This is the lower floor of a quadcopter body; it ties four arms together and carries the circuit boards. From the point on the body's centre line midway between the front and rear motor axes (x left, y aft, mm), eight arm tabs, 10 x 2.5 and 1.8 high, enter from above at (±42.95, -38.45), (±26.36, -96.30), (±37.88, 25.37) and (±12.45, 79.91), turned on the left side by -32°, 0°, 41° and 9° from x, and mirrored on the right. Two camera-cage tabs, 6.5 long and 2 thick, stand fore and aft at (±12.5, -136.5). M3 standoffs stand at (±16.25, -137.85), (±29.5, -89.2), (±41.7, -46.2), (±35.5, 32.4) and (±16, 89). Boards fix on squares of 20 and 25.5 (M2) and 30.5 (M3), centred at y = -59, -9 and 41. Full thrust pulls each arm tab outward with about 38 N. The frame flies outdoors, must be light, and sells 1,500 a year.

The loads lie in the plane of the floor, so a flat sheet suits it. I rout it from 2 mm phenolic laminate, which is cheap and needs no die. A 38 N pull on the straight end of a tab, 2.5 x 1.4 mm, is 11 MPa, which the laminate carries.

The slots are 9.98 mm long for the 10 mm tabs, so an arm of nominal size grips and stands during assembly, and 2.6 mm wide for 2.5 mm sheet. With 0.03 mm either way on the length of tab and slot, the fit runs from 0.08 mm tight to 0.04 mm loose; a loose arm has to be held until the upper floor is on. A cutter leaves round corners, so each slot is relieved at its ends by 0.8 mm radii. A 0.3 mm chamfer on the upper side leads the tabs in.

Between the arm roots I cut windows and leave crossing ribs, which carry the pull from one side to the other and keep the mass down. Lugs reach out to the middle arm tabs. All three board patterns repeat at each station, so the buyer chooses where each unit goes.

The model, in FreeCAD:

```python
"""Bottom deck."""

import math

import FreeCAD as App
import Part
from FreeCAD import Vector

PLATE_T = 2
TRUSS_T = 2.5
CORNER_R = 1.1  # least inside radius of a window
RELIEF_R = 0.8  # at the corners of tabs and slots
SLOT_PLAY = 0.1  # of a slot over the sheet's thickness
TAB_TIGHT = 0.02  # by which a truss tab is nominally longer than its slot; at that size an arm stands by itself
SLOT_LEAD = 0.3  # chamfer on a slot's flanks, where the tab enters
M3_HOLE, M2_HOLE = 3.1, 2.1
FRONT_TRACK, REAR_TRACK, WHEELBASE = 262, 232, 190
FRONT_ARM = (FRONT_TRACK / 2, -WHEELBASE / 2, -16)
REAR_ARM = (REAR_TRACK / 2, WHEELBASE / 2, 25)
SPLAY = 16  # of each truss from its arm's centre line; all eight trusses are alike
TRUSS_SPAN = 84.5  # root tab to tip tab
ROOT_TAB = 10
TIP_SLOT = (-19, 6.8)
MOUNT_Y, MOUNT_PITCH = -121.6, 32.5
NOSE_POST = (MOUNT_PITCH / 2, MOUNT_Y - MOUNT_PITCH / 2)
TAIL_POST = (16, 89)
DECK_POSTS = [NOSE_POST, (29.5, -89.2), (41.7, -46.2), (35.5, 32.4), TAIL_POST]
LUG_END, LUG_OUTER, LUG_INNER = 10.3, 6.7, 13.3  # from a root slot's middle
BOARD_Y, BOARD_PITCH = -9, 50
BOARD_PATTERNS = ((30.5, M3_HOLE), (25.5, M2_HOLE), (20, M2_HOLE))  # flight stack and video unit squares
BOTTOM_SIDE_WINDOWS = [[(14.3, 45.8), (8.7, 41), (16.8, 32.8)], [(14.7, -52.8), (8.5, -59), (14.5, -65.3)]]
BOTTOM_MIDDLE_WINDOWS = [
    [(13.8, 72, 1.5), (12.5, 62.5, 3), (0, 50, CORNER_R)],
    [(0, 31.5, CORNER_R), (15.8, 16, CORNER_R), (0, 0.5, CORNER_R)],
    [(0, -18.5, CORNER_R), (15.8, -34, CORNER_R), (0, -49.5, CORNER_R)],
    [(0, -68, CORNER_R), (13.5, -82, 1.5)],
]
BOTTOM_NOSE_WINDOW = [(8.3, -102.5, 1.5), (6.3, -130, 3)]  # its left half, the rear corner first
CAGE_W = 23
CHEEK_TAB, CHEEK_LOW_TAB_Y = 6.5, -136.5


def sides(points):
    """Each point, and its twin on the right side."""
    return [(s * x, y) for x, y in points for s in (1, -1)]


def mirrored(half):
    """A whole outline from its corners (x, y, radius) on the side of +x."""
    return half + [(-x, y, r) for x, y, r in reversed(half) if x]


def loop(arcs):
    """The closed wire through arcs (start, middle, end), with straight lines between them."""
    edges = []
    for arc, following in zip(arcs, arcs[1:] + arcs[:1]):
        edges.append(Part.Arc(*arc).toShape())
        edges.append(Part.LineSegment(arc[2], following[0]).toShape())
    return Part.Wire(edges)


def both_halves(arcs):
    """The arcs, and the same arcs after half a turn about z."""
    return arcs + [tuple(Vector(-p.x, -p.y, p.z) for p in arc) for arc in arcs]


def plate(wire):
    """The outline through the whole thickness of the deck."""
    return Part.Face(wire).extrude(Vector(0, 0, PLATE_T))


def rounded(corners):
    """The polygon through corners (x, y, radius), each rounded by its radius."""
    points = [Vector(x, y, 0) for x, y, _ in corners]
    arcs = []
    for i, (_, _, radius) in enumerate(corners):
        corner = points[i]
        back = (points[i - 1] - corner).normalize()
        ahead = (points[(i + 1) % len(points)] - corner).normalize()
        half_angle = back.getAngle(ahead) / 2
        trim = radius / math.tan(half_angle)
        inward = (back + ahead).normalize()
        middle = corner + inward * (radius / math.sin(half_angle) - radius)
        arcs.append((corner + back * trim, middle, corner + ahead * trim))
    return loop(arcs)


def pose(x, y, angle=0):
    return App.Placement(Vector(x, y, 0), App.Rotation(Vector(0, 0, 1), angle))


def arm_place(arm, side=1):
    """A motor axis on the floor, with x outward along its arm."""
    x, y, heading = arm
    return pose(side * x, y, heading if side > 0 else 180 - heading)


def tip_slot(leg):
    """The outer tab of a truss, one of an arm's two upright sheets, with x outward along the truss."""
    return pose(TIP_SLOT[0], leg * TIP_SLOT[1], -leg * SPLAY)


def root_slot(arm, leg, side=1):
    return arm_place(arm, side) * tip_slot(leg) * pose(-TRUSS_SPAN, 0)


def lug(arm, leg):
    """The two corners of the deck lug that takes a middle truss, the rear one first."""
    place = root_slot(arm, leg)
    corners = [(place.multVec(Vector(LUG_END, leg * across, 0)), r) for across, r in ((LUG_OUTER, 2), (-LUG_INNER, 3))]
    return [(p.x, p.y, r) for p, r in corners][::leg]


ARMS = [(arm, side) for arm in (FRONT_ARM, REAR_ARM) for side in (1, -1)]
ROOT_SLOTS = [root_slot(arm, leg, side) for arm, side in ARMS for leg in (1, -1)]
CHEEK_X = CAGE_W / 2 + PLATE_T / 2
TRUSS_SLOT_W, CHEEK_SLOT = TRUSS_T + SLOT_PLAY, (CHEEK_TAB + SLOT_PLAY, PLATE_T + SLOT_PLAY)
BOTTOM_SLOTS = [(place, ROOT_TAB - TAB_TIGHT, TRUSS_SLOT_W) for place in ROOT_SLOTS] + [
    (pose(x, y, 90), *CHEEK_SLOT) for x, y in sides([(CHEEK_X, CHEEK_LOW_TAB_Y)])
]
TAIL_EDGE = [(0, 91.3, 60), (20.3, 94.7, 5)]
NOSE_EDGE = [(22, -104.6, 2), (18.6, -123, 70), (21, -140.5, 4), (14, -145.3, 4), (0, -138.5, 20)]
BOTTOM_EDGE = [
    *TAIL_EDGE, (24.6, 73, 10), (22, 57, 70), (25.3, 35.5, 2), *lug(REAR_ARM, -1), (18, -7, 10), *lug(FRONT_ARM, 1),
    (25.3, -45.5, 3), (22.3, -66, 90), (24, -82.7, 2), (37.5, -84.3, 3), (37.5, -103.3, 3), *NOSE_EDGE,
]


def tab_slot(tab):
    """The slot for a truss tab, relieved sideways at its four corners."""
    x, y, r = (tab - TAB_TIGHT) / 2, TRUSS_SLOT_W / 2, RELIEF_R
    return loop(both_halves([
        (Vector(x, y, 0), Vector(x - r, y + r, 0), Vector(x - 2 * r, y, 0)),
        (Vector(-x + 2 * r, y, 0), Vector(-x + r, y + r, 0), Vector(-x, y, 0)),
    ]))


def cheek_slot():
    """The slot for a cheek tab, relieved diagonally to keep a web beside the standoff's hole."""
    length, width = CHEEK_SLOT
    inset = 1.3 * RELIEF_R
    x, y, r = (width - inset) / 2, (length - inset) / 2, RELIEF_R
    flank_y = y - math.sqrt(r**2 - (inset / 2) ** 2)  # where a relief leaves the slot's flank
    return loop(both_halves([
        (Vector(width / 2, flank_y, 0), Vector(x + r, y, 0), Vector(x, y + r, 0)),
        (Vector(-x, y + r, 0), Vector(-x - r, y, 0), Vector(-width / 2, flank_y, 0)),
    ]))


def lead_ins(slots):
    """The chamfers on the flanks of a plate's slots, in its upper face."""
    chamfers = []
    for place, length, width in slots:
        radius = width / 2 + SLOT_LEAD
        x = (length - SLOT_PLAY) / 2 - radius
        wires = []
        for depth in (2 * SLOT_LEAD, 0):
            r, z = radius - depth, PLATE_T - depth
            wires.append(loop(both_halves([(Vector(x, -r, z), Vector(x + r, 0, z), Vector(x, r, z))])))
        chamfers.append(Part.makeLoft(wires, True, True).transformed(place.toMatrix()))
    return chamfers


def deck_floor(edge, side_windows, middle_windows, cheek_y):
    """The floor without its board holes: edge, windows between the ribs, tab slots and standoff holes."""
    openings = [plate(rounded(mirrored(window))) for window in middle_windows]
    for window in side_windows:
        for side in (1, -1):
            openings.append(plate(rounded([(side * x, y, CORNER_R) for x, y in window])))
    for place in ROOT_SLOTS:
        openings.append(plate(tab_slot(ROOT_TAB)).transformed(place.toMatrix()))
    for x, y in sides([(CHEEK_X, cheek_y)]):
        openings.append(plate(cheek_slot()).translated(Vector(x, y, 0)))
    for x, y in sides(DECK_POSTS):
        openings.append(Part.makeCylinder(M3_HOLE / 2, PLATE_T, Vector(x, y, 0)))
    return plate(rounded(mirrored(edge))).cut(openings)


deck = deck_floor(BOTTOM_EDGE, BOTTOM_SIDE_WINDOWS, [*BOTTOM_MIDDLE_WINDOWS, BOTTOM_NOSE_WINDOW], CHEEK_LOW_TAB_Y)
board_holes = []
for board in (-1, 0, 1):
    for square, hole in BOARD_PATTERNS:
        for x, y in sides([(square / 2, -square / 2), (square / 2, square / 2)]):
            board_holes.append(Part.makeCylinder(hole / 2, PLATE_T, Vector(x, BOARD_Y + board * BOARD_PITCH + y, 0)))
deck = deck.cut(board_holes)
deck = deck.cut(lead_ins(BOTTOM_SLOTS))

result = deck.removeSplitter()
Part.show(result)
```
